A 36 kg IEC 112M foot motor drives a press through an endless toothed belt, and needs a mounting that lets the belt be fitted and tensioned. Take x = 0 at the motor's shaft shoulder and y = 0 on its axis: the foot holes are at x = 70 and 210, y = ±95, the shaft end is at x = -60 and the fan cowl ends at x = 392. The shaft must lie 127 mm above the machine base, and the motor itself brings 112. The driven pulley is 563.5 mm away toward +y; the motor must come at least 10 mm nearer to it for fitting, and go back 2 mm beyond nominal. The base has M10 threads at x = -95 and 425, y = ±70. The belt pulls with 0.7 kN at x = -33. Yearly need: 60.

The missing height is 127 - 112 = 15 mm, so a flat 15 mm plate does the whole job. It measures 560 x 224 mm, long enough to reach the base's threads beyond both ends of the motor, where a key gets at the screws from above.

The motor's feet screw into four M10 threads tapped right through the plate. At the base's threads there are four slots, 11 mm wide with 16 mm of travel along y. They are set 5 mm off centre, so the motor moves 13 mm toward the driven pulley to lay the belt on, and 3 mm away to tighten it.

Mild steel plate is cut by plasma and tapped. The slots are milled, because the plate slides along them, and the seat is painted.

The model, in FreeCAD:

```python
"""Motor seat. x = 0 under the motor's shoulder."""

import FreeCAD as App
import Part
from FreeCAD import Vector

UP = Vector(0, 0, 1)
CLEAR = {3: 3.4, 4: 4.5, 5: 5.5, 6: 6.6, 8: 9, 10: 11, 12: 13.5, 16: 17.5, 20: 22}  # ISO 273
MOTOR_SEAT_T = 15
MOTOR_FEET = [(x, y) for x in (70, 210) for y in (-95, 95)]
MOTOR_SEAT_SCREWS = [(x, y) for x in (-95, 425) for y in (-70, 70)]


def shifted(points, by):
    return [(u + by[0], v + by[1]) for u, v in points]


def window(u, v, radius, height):
    """A rounded rectangle between two values on each axis."""
    box = Part.makeBox(u[1] - u[0], v[1] - v[0], height, Vector(u[0], v[0], 0))
    corners = [e for e in box.Edges if e.BoundBox.ZLength > height / 2]
    return box.makeFillet(radius, corners)


def slot(x, y, separation, width, height):
    """A slot along y, centred on x, y."""
    r = width / 2
    low, high = y - separation / 2, y + separation / 2
    outline = [
        Part.LineSegment(Vector(x + r, low, 0), Vector(x + r, high, 0)),
        Part.Arc(Vector(x + r, high, 0), Vector(x, high + r, 0), Vector(x - r, high, 0)),
        Part.LineSegment(Vector(x - r, high, 0), Vector(x - r, low, 0)),
        Part.Arc(Vector(x - r, low, 0), Vector(x, low - r, 0), Vector(x + r, low, 0)),
    ]
    wire = Part.Wire([curve.toShape() for curve in outline])
    return Part.Face(wire).extrude(UP * height)


seat = window((-115, 445), (-112, 112), 10, MOTOR_SEAT_T)
holes = [Part.makeCylinder(10 / 2, MOTOR_SEAT_T, Vector(x, y, 0)) for x, y in MOTOR_FEET]  # M10
slots = [
    slot(x, y, 16, CLEAR[10], MOTOR_SEAT_T)  # belt take-up
    for x, y in shifted(MOTOR_SEAT_SCREWS, (0, -5))
]
seat = seat.cut(holes + slots)

result = seat
Part.show(result)
```
